The carrying handle of a 20 kg pool robot swings on a screw at each side. This part takes the handle's load, so that the screw is only pulled and never bent.

All distances run outward from the end face of the steel pivot axle:
- The axle has a bore of 10 mm, 7 mm deep, with an M6 thread beyond it.
- A loose hook with a 10.5 mm eye hangs from 0.5 to 6.5 mm.
- The handle arm's hub runs from 8.3 to 31 mm. Its bore is 10.25 mm at the outer end, with a 13 mm counterbore beyond.
- The screw is M6 x 50 with a 10 mm head.
- The arm must swing freely with the screw tight, and must not come off.
- 200 N across the axis, at worst at the outer end of the arm's bore, where it is tightest.
- Wet, chlorinated; 4,000 a year.

If the screw is to stay straight, the sleeve must be a beam fixed in the axle. It therefore fills the 10 mm bore with an outside of 9.96 mm and stands on the bore's floor, 7 mm deep, where the screw clamps it.

The arm can bear as far as 31 mm outside the axle, so 200 N give 6.2 N m. With a 6.2 mm bore for the screw, the section sees 75 MPa, well within annealed 316, which also suits chlorinated water.

The body is 38.4 mm long, which puts the flange 0.4 mm beyond the arm's hub: the screw can be fully tight and the arm still swings. The flange, 12.6 x 1.6 mm, fits the counterbore, keeps the arm on and gives the screw's head a seat. The fillet under an M6 cap head, up to 6.8 mm across, would ride on a sharp 6.2 mm edge, so a 0.4 mm chamfer opens the bore's mouth in that seat to 7 mm, and the head sits flat. A 0.5 mm chamfer leads the inner end into the axle. All the surfaces are round and share one axis, so it is turned from bar in one set-up.

CAD program (build123d, mm):

```python
"""Pivot sleeve. z = 0 is the flange's face toward the arm, and z runs inward: the axle's end face lies at z = 31.4, the bore's floor at 38.4.
ARM_X and PIVOT_END are measured from the robot's middle, HUB_TO from ARM_X."""

from build123d import *

LEAD_IN = 0.5
ARM_X = 331
HUB_TO = 66
PIVOT_END = 366
PIVOT_BORE, PIVOT_PILOT = 10, 7  # the arm's sleeve stands in the axle, so that its screw isn't bent


def section(points, plane=Plane.XZ):
    """A straight-sided sketch; on the XZ plane its points are (radius, height)."""
    with BuildSketch(plane) as sketch:
        with BuildLine():
            Polyline(*points, close=True)
        make_face()
    return sketch.sketch


PIVOT_SLEEVE_R, PIVOT_SLEEVE_L, PIVOT_FLANGE_T = PIVOT_BORE / 2 - 0.02, ARM_X + HUB_TO + 0.4 - PIVOT_END + PIVOT_PILOT, 1.6
PIVOT_SLEEVE = [(PIVOT_SLEEVE_R - LEAD_IN, PIVOT_SLEEVE_L), (PIVOT_SLEEVE_R, PIVOT_SLEEVE_L - LEAD_IN), (PIVOT_SLEEVE_R, 0), (6.3, 0), (6.3, -PIVOT_FLANGE_T)]
SLEEVE_BORE, SLEEVE_MOUTH = 6.2, 0.4  # the chamfer at the mouth clears the fillet under the screw's head

with BuildPart() as sleeve:
    revolve(section([(SLEEVE_BORE / 2, PIVOT_SLEEVE[0][1]), *PIVOT_SLEEVE, (SLEEVE_BORE / 2 + SLEEVE_MOUTH, -PIVOT_FLANGE_T), (SLEEVE_BORE / 2, SLEEVE_MOUTH - PIVOT_FLANGE_T)]), Axis.Z)

result = sleeve.part
```
